An AGV's drive wheel hangs between two side plates, and this one also carries the traction motor; its wheel bearing loads it with up to 10.7 kN upwards and 2.5 kN outwards, indoors. Measured outwards from the wheel's middle plane and (back, up) from the axle, it meets the fork's bridge at 38 mm, from 120 up, with M12 threads at (±34, 138) and Ø8 dowels at (±60, 144); a bearing spigot at 38 mm with a Ø54 × 3 pilot and six M8 screws coming from the wheel side on Ø70, first at 30°; and the motor at 60 mm with a Ø95 × 3 pilot, four M8 screws on Ø115 at 45° and a Ø35 coupling that passes through. A top plate lies 154 up and must not be touched, the floor is 115 down, and an upright steering motor stands from 49.2 mm outwards, 52 to 112 in front of the axle; 400 are needed yearly.

The bridge and motor faces set the thickness at 60 − 38 = 22 mm. I use ground S355 plate, laser-cut and then milled from both faces; the two pilots are bored in one clamping, so they share one axis.

At full thickness the plate would run 10.8 mm into the steering motor. Its front edge is therefore thinned to 9 mm, which leaves a 2.2 mm gap. Between 52 and 122 mm up, the thin area reaches back to 22 mm in front of the axle.

About 100 mm of full thickness remains there. The side force alone bends it with at most 2.5 kN × 120 mm = 300 N·m, nominally about 37 MPa before any notch effect.

Below the axle the outline is round, R94, and stays 21 mm off the floor. The top edge ends at 153.5 mm, 0.5 mm short of the top plate. The M12 heads are sunk 12.5 mm. Spigot and motor screws have threads right through the plate.

The model, in CadQuery:

```python
"""Motor plate."""

import math
import cadquery as cq

WHEEL_D = 230
AXLE_Z = WHEEL_D / 2
DECK_Z, DECK_T = 285, 16  # upper face and thickness of the top plate
LEAD = 0.5  # lead-in chamfer of seats and spigots
PIN_FREE = 0.02  # a hole that slides over a dowel is reamed so much over size
CLEAR = {3: 3.4, 4: 4.5, 5: 5.5, 6: 6.6, 8: 9, 12: 13.5}
COUNTERBORE = {5: (10, 5.5), 6: (11, 6.5), 8: (14, 8.5), 12: (20, 12.5)}
CHEEK_IN, CHEEK_T, CHEEK_THIN, CHEEK_HALF, CHEEK_EDGE = 38, 22, 9, 70, 1.5
CHEEK_OUT = CHEEK_IN + CHEEK_T
BRIDGE_TOP, CHEEK_GAP = DECK_Z - DECK_T - AXLE_Z, 0.5  # only the bridge bears on the top plate
CHEEK_TOP = BRIDGE_TOP - CHEEK_GAP
MOTOR_CHEEK_R = 94
PAD_HALF, NECK_X, NECK_Y, NECK_R = 49, -22, (52, 122), 25  # the motor plate is thin only beside the steering motor and its gearbox
BRIDGE_SCREW = (34, 138)
BRIDGE_DOWEL = (60, 144)
BRIDGE_DOWEL_D = 8
SPIGOT_PILOT = 54
SPIGOT_PCD = 70
DRIVE_PILOT = 95
DRIVE_PILOT_H = 3
DRIVE_PCD = 115


def polar(r, angle):
    return r * math.cos(math.radians(angle)), r * math.sin(math.radians(angle))


def circle_of(d, count, start=0):
    return [polar(d / 2, start + 360 * k / count) for k in range(count)]


BRIDGE_SCREWS_AT = [(way * BRIDGE_SCREW[0], BRIDGE_SCREW[1]) for way in (-1, 1)]
BRIDGE_DOWELS_AT = [(way * BRIDGE_DOWEL[0], BRIDGE_DOWEL[1]) for way in (-1, 1)]
SPIGOT_SCREWS_AT = circle_of(SPIGOT_PCD, 6, 30)
DRIVE_SCREWS_AT = circle_of(DRIVE_PCD, 4, 45)

# where the straight flank meets the round end
tangent_angle = math.atan2(CHEEK_TOP, CHEEK_HALF) - math.acos(MOTOR_CHEEK_R / math.hypot(CHEEK_HALF, CHEEK_TOP))
tangent_x, tangent_y = polar(MOTOR_CHEEK_R, math.degrees(tangent_angle))

plate = (
    cq.Workplane("XY", origin=(0, 0, CHEEK_IN))
    .moveTo(tangent_x, tangent_y)
    .lineTo(CHEEK_HALF, CHEEK_TOP)
    .lineTo(-CHEEK_HALF, CHEEK_TOP)
    .lineTo(-tangent_x, tangent_y)
    .threePointArc((0, -MOTOR_CHEEK_R), (tangent_x, tangent_y))
    .close()
    .extrude(CHEEK_T)
    .faces("<Z")
    .edges("not >Y")
    .chamfer(CHEEK_EDGE)
)

# bridge screws from outside, bridge dowels from inside
plate = (
    plate.faces(">Z")
    .workplane(origin=(0, 0, CHEEK_OUT))
    .pushPoints(BRIDGE_SCREWS_AT)
    .cboreHole(CLEAR[12], *COUNTERBORE[12])
)
dowel_hole = BRIDGE_DOWEL_D + PIN_FREE
plate = (
    plate.faces("<Z")
    .workplane(origin=(0, 0, CHEEK_IN))
    .pushPoints([(x, -y) for x, y in BRIDGE_DOWELS_AT])  # y points down on the inner face
    .cskHole(dowel_hole, dowel_hole + 2 * LEAD, 90)
)

# thin side and neck
side = (
    cq.Workplane("XY")
    .box(MOTOR_CHEEK_R, 2 * WHEEL_D, CHEEK_T, centered=(False, True, False))
    .translate((-PAD_HALF - MOTOR_CHEEK_R, 0, CHEEK_IN + CHEEK_THIN))
)
neck = (
    cq.Workplane("XY")
    .box(MOTOR_CHEEK_R, NECK_Y[1] - NECK_Y[0], CHEEK_T, centered=False)
    .edges("|Z")
    .fillet(NECK_R)
    .translate((NECK_X - MOTOR_CHEEK_R, NECK_Y[0], CHEEK_IN + CHEEK_THIN))
)
plate = plate.cut(side).cut(neck)

# seat of the drive
plate = (
    plate.faces(">Z")
    .workplane(origin=(0, 0, CHEEK_OUT))
    .circle(DRIVE_PILOT / 2)
    .cutBlind(-(DRIVE_PILOT_H + LEAD))
    .edges(cq.selectors.NearestToPointSelector((0, 0, CHEEK_OUT)))
    .chamfer(LEAD)
)

# seat of the spigot
plate = (
    plate.faces("<Z")
    .workplane(origin=(0, 0, CHEEK_IN))
    .cskHole(SPIGOT_PILOT, SPIGOT_PILOT + 2 * LEAD, 90)
)

result = (
    plate.faces(">Z")
    .workplane(origin=(0, 0, CHEEK_OUT))
    .pushPoints(SPIGOT_SCREWS_AT + DRIVE_SCREWS_AT)
    .hole(8)  # tapped through
)
```
